Between a linear stage's rail and the customer's motor, this part holds two 12 x 28 x 8 mm bearings that take 1 kN of screw thrust either way, and surrounds a 22 mm lock nut, 23 to 29 mm from the rail's face, and a coupling 34 mm in diameter that lies 29 to 74 mm from that face and is clamped from above. The axis is 32 mm above the bed; the rail offers M5 threads at ±37.5 mm, 6 and 24 mm up, and 4 mm dowels at ±37.5 mm, 15 mm up and standing out 5 mm, while a 46 mm cover, 3 mm thick with four M3 screws on a 37 mm circle, must end below the rail's face. Motors have a 50 mm pilot with four M5 on a 70 mm circle, 45 degrees from the horizontal, or four M4 on a 60 mm circle, 30 degrees from it, and the shorter shaft, 25 mm, must fill the coupling's 9.5 mm clamp; room is 100 mm wide and 75 mm high, and 5,000 a year are made.

Two walls do the work: a 12 mm motor flange and a 22 mm bearing wall. A bridge under the coupling and a bar on each side of the top window tie them together. Such an open frame would be mostly chips if milled, so it is gravity die cast in A356, with 2 degrees of draft and R1 corners, and machined at both ends and underneath.

The motor face lies 87 mm from the rail, so a 25 mm shaft enters the coupling by 12 mm. The window, 65 x 53 mm, gives access to the clamp screws.

The bearings rest against a shoulder at least 2.5 mm thick; 1 kN shears it at under 5 MPa. The cover's recess is 4.2 mm deep, which leaves the bearings 0.7 mm proud so that the cover clamps them. The rail screws sit on milled lugs, and holes in line with them let the key through the motor flange.

The model, in build123d:

```python
"""Motor housing. The face that meets the rail is y = 0."""

import math
from build123d import *

AXIS_Z = 32  # the screw's axis
EDGE, BREAK = 0.5, 0.3  # chamfers and lead-ins, and broken edges
PITCH = {2.5: 0.45, 3: 0.5, 4: 0.7, 5: 0.8, 6: 1}
CLEARANCE = {3: 3.4, 4: 4.5, 5: 5.5, 6: 6.6}
TAP_RUNOUT = 3  # pitches of drilled hole under a blind thread
DRILL_POINT = 118
END_M = 5
END_X = 37.5
END_Z = (6, 24)
DOWEL_Z = 15
DOWEL_SLIP = (4.02, 5.5, 3.8)  # diameter, depth, and the drill that goes before; reamed in one set-up with the bearing seat
DOWEL_RUNOUT = 1  # of drilled hole under the fit
FIXED_BEARING = (12, 28, 8)  # 7001: bore, outside, width
COVER_SINK = 0.5  # below the housing's face, so that only the housing meets the rail
COVER_T = 3
COVER_GAP = 0.7
COVER_M = 3
COVER_PCD = 37
COVER_TAP_DEEP = 8.5
COVER_SEAT_D = 46.2
HOUSING_L, HOUSING_W, HOUSING_TOP, END_BOTTOM = 87, 85, 64, 1
UPPER_W, UPPER_Z = 84, 51  # the upper part is set back from the sides
LEDGE_L, LEDGE_Z = 13.5, 60
SEAM_W, SEAM_DEEP = 1, 0.3  # runs down each side from the ledge's step
FACE_T, WALL_T, LUG_T = 12, 22, 10.5  # motor flange, bearing wall, and the lugs under the screws
WINDOW_W, ROOF_Z, BRIDGE_W, BRIDGE_Z = 65, 50, 50, 15
WALL_TOP_W = 54
CAST_R, CAST_DRAFT = 1, 2  # inside corners and draft of the cast openings
LAND_DEEP, LAND_R, LAND_TOP = 1, 5, 48.5  # the lugs are milled square for the screws
PILOT_D, PILOT_DEEP, THROAT_D = 50, 3.5, 46  # 60 mm servo flange: pilot 50 H7
MOTOR_HOLES = ((5, 70, 45, 7.5), (4, 60, 30, 7.5))  # thread, hole circle, angle from the horizontal, depth
SHOULDER_D = 23
LID_M, LID_DEEP, LID_PITCH, LID_Y = 3, 6, 74, 6  # holes for an optional cover
WINDOW_L = HOUSING_L - FACE_T - WALL_T
COLLAR_T = COVER_SINK + COVER_T
SEAT_DEEP = COLLAR_T + 2 * FIXED_BEARING[2]
SIDES = (-1, 1)
END_HOLES = [(s * END_X, z) for s in SIDES for z in END_Z]
DOWEL_HOLES = [(s * END_X, DOWEL_Z) for s in SIDES]
COVER_HOLES = [(COVER_PCD / 2 * c, COVER_PCD / 2 * s) for c, s in ((1, 0), (0, 1), (-1, 0), (0, -1))]


def across(y):
    """The plane across the stage at y; its sketch coordinates are x and z, and it faces the motor."""
    return Plane.XZ.offset(-y)


def on_end(y, way, points):
    """Places on a face across the stage that looks along way (+1 or -1) times y."""
    return [Location((x, y, z), (-90 * way, 0, 0)) for x, z in points]


def motor_holes(circle, angle):
    x, z = (circle / 2 * f(math.radians(angle)) for f in (math.cos, math.sin))
    return [(s * x, AXIS_Z + t * z) for s in SIDES for t in SIDES]


def turned(*profile):
    """A solid about z from its half section (radius, z)."""
    with BuildPart() as solid:
        with BuildSketch(Plane.XZ):
            Polygon(*profile, align=None)
        revolve(axis=Axis.Z)
    return solid.part


def point_length(d):
    return d / 2 / math.tan(math.radians(DRILL_POINT / 2))


def tapped_hole(m, deep):
    """A blind tapped hole below z = 0, with its countersink and drill point."""
    core, drilled, sink = m - PITCH[m], deep + TAP_RUNOUT * PITCH[m], PITCH[m] / 2
    return turned((0, 0), (m / 2 + sink, 0), (m / 2, -sink), (m / 2, -deep), (core / 2, -deep), (core / 2, -drilled), (0, -drilled - point_length(core)))


def dowel_hole(d, deep, drill):
    """A fitting hole below z = 0, with its lead-in and the drilled run-out under it."""
    drilled = deep + DOWEL_RUNOUT
    return turned((0, 0), (d / 2 + BREAK, 0), (d / 2, -BREAK), (d / 2, -deep), (drill / 2, -deep), (drill / 2, -drilled), (0, -drilled - point_length(drill)))


def housing_window():
    """The well over the coupling, down to the bridge and its trough."""
    with BuildPart() as window:
        with BuildSketch(Plane.XY.offset(HOUSING_TOP)):
            with Locations((0, -WALL_T - WINDOW_L / 2)):
                Rectangle(WINDOW_W, WINDOW_L)
        extrude(amount=-HOUSING_TOP, taper=CAST_DRAFT)
        with BuildSketch(across(0)):
            Rectangle(HOUSING_W, 2 * BRIDGE_Z)
            with Locations((0, AXIS_Z)):
                Circle(THROAT_D / 2, mode=Mode.SUBTRACT)
        extrude(amount=HOUSING_L, mode=Mode.SUBTRACT)
        fillet(window.edges().filter_by_position(Axis.Z, 0, ROOF_Z), CAST_R)
    return window.part


def housing_side():
    """The +x opening under the roof, in to the side of the bridge and the bearing wall."""
    rear = LUG_T + LAND_DEEP
    length, slope = HOUSING_L - FACE_T - rear, (WALL_TOP_W - BRIDGE_W) / 2 / ROOF_Z
    with BuildPart() as side:
        with BuildSketch(Plane.YZ.offset(HOUSING_W / 2)):
            with Locations((-rear - length / 2, 0)):
                Rectangle(length, 2 * ROOF_Z)
        extrude(amount=-HOUSING_W / 2, taper=CAST_DRAFT)
        split(bisect_by=Plane((BRIDGE_W / 2, 0, 0), z_dir=(1, 0, -slope)))
        fillet(side.edges().filter_by_position(Axis.X, 0, HOUSING_W / 2 - 1), CAST_R)
    return side.part


def housing_casting(stock=0):
    """The housing before its bores and holes, with stock on both ends and the underside."""
    half = [(HOUSING_W / 2, END_BOTTOM - stock), (HOUSING_W / 2, UPPER_Z), (UPPER_W / 2, UPPER_Z), (UPPER_W / 2, HOUSING_TOP)]
    window, side = housing_window(), housing_side()
    with BuildPart() as casting:
        with BuildSketch(across(stock)):
            Polygon(*half, *[(-x, z) for x, z in reversed(half)], align=None)
        extrude(amount=HOUSING_L + 2 * stock)
        with BuildSketch(Plane.YZ) as ledge:
            with Locations((0, HOUSING_TOP)):
                Trapezoid(2 * LEDGE_L, HOUSING_TOP - LEDGE_Z, 90 - CAST_DRAFT, rotation=180, align=(Align.CENTER, Align.MIN))
            fillet(ledge.vertices().group_by(Axis.Y)[0], CAST_R)
        extrude(amount=HOUSING_W, both=True, mode=Mode.SUBTRACT)
        add([window, side, side.mirror(Plane.YZ)], mode=Mode.SUBTRACT)
        for s in SIDES:
            with BuildSketch(Plane.YZ.offset(s * UPPER_W / 2)):  # seam
                SlotCenterPoint((SEAM_W / 2 - LEDGE_L, HOUSING_TOP), (SEAM_W / 2 - LEDGE_L, UPPER_Z + SEAM_W), SEAM_W)
            extrude(amount=-s * SEAM_DEEP, mode=Mode.SUBTRACT)
    return casting.part


seat_r, recess, through = FIXED_BEARING[1] / 2, COLLAR_T + COVER_GAP, WINDOW_L / 2
casting = housing_casting()
with BuildPart() as housing:
    add(casting)
    with BuildSketch(Plane.XY):  # lands for the screws
        with Locations(*[(s * HOUSING_W / 2, -LUG_T - LAND_R) for s in SIDES]):
            SlotCenterToCenter(HOUSING_W - WINDOW_W, 2 * LAND_R)
    extrude(amount=LAND_TOP, mode=Mode.SUBTRACT)
    with Locations(*on_end(-HOUSING_L, -1, [(0, AXIS_Z)])):  # pilot, and the throat that runs on into the trough
        add(turned((0, 0), (PILOT_D / 2 + EDGE, 0), (PILOT_D / 2, -EDGE), (PILOT_D / 2, -PILOT_DEEP), (THROAT_D / 2, -PILOT_DEEP),
                   (THROAT_D / 2, -through), (0, -through)), mode=Mode.SUBTRACT)
    with Locations(*on_end(0, 1, [(0, AXIS_Z)])):  # seats of the cover and the bearing pair
        add(turned((0, 0), (COVER_SEAT_D / 2, 0), (COVER_SEAT_D / 2, -recess), (seat_r + EDGE, -recess), (seat_r, -recess - EDGE), (seat_r, -SEAT_DEEP),
                   (SHOULDER_D / 2, -SEAT_DEEP), (SHOULDER_D / 2, -through), (0, -through)), mode=Mode.SUBTRACT)
    with Locations(*on_end(-recess, 1, [(x, AXIS_Z + z) for x, z in COVER_HOLES])):
        add(tapped_hole(COVER_M, COVER_TAP_DEEP), mode=Mode.SUBTRACT)
    for m, circle, angle, deep in MOTOR_HOLES:
        with Locations(*on_end(-HOUSING_L, -1, motor_holes(circle, angle))):
            add(tapped_hole(m, deep), mode=Mode.SUBTRACT)
    with Locations(*on_end(0, 1, END_HOLES)):  # for the screws, and in line with them for the key
        Hole(CLEARANCE[END_M] / 2)
    with Locations(*on_end(0, 1, DOWEL_HOLES)):
        add(dowel_hole(*DOWEL_SLIP), mode=Mode.SUBTRACT)
    with Locations(*[(s * LID_PITCH / 2, -LID_Y, LEDGE_Z) for s in SIDES]):
        add(tapped_hole(LID_M, LID_DEEP), mode=Mode.SUBTRACT)

result = housing.part
```
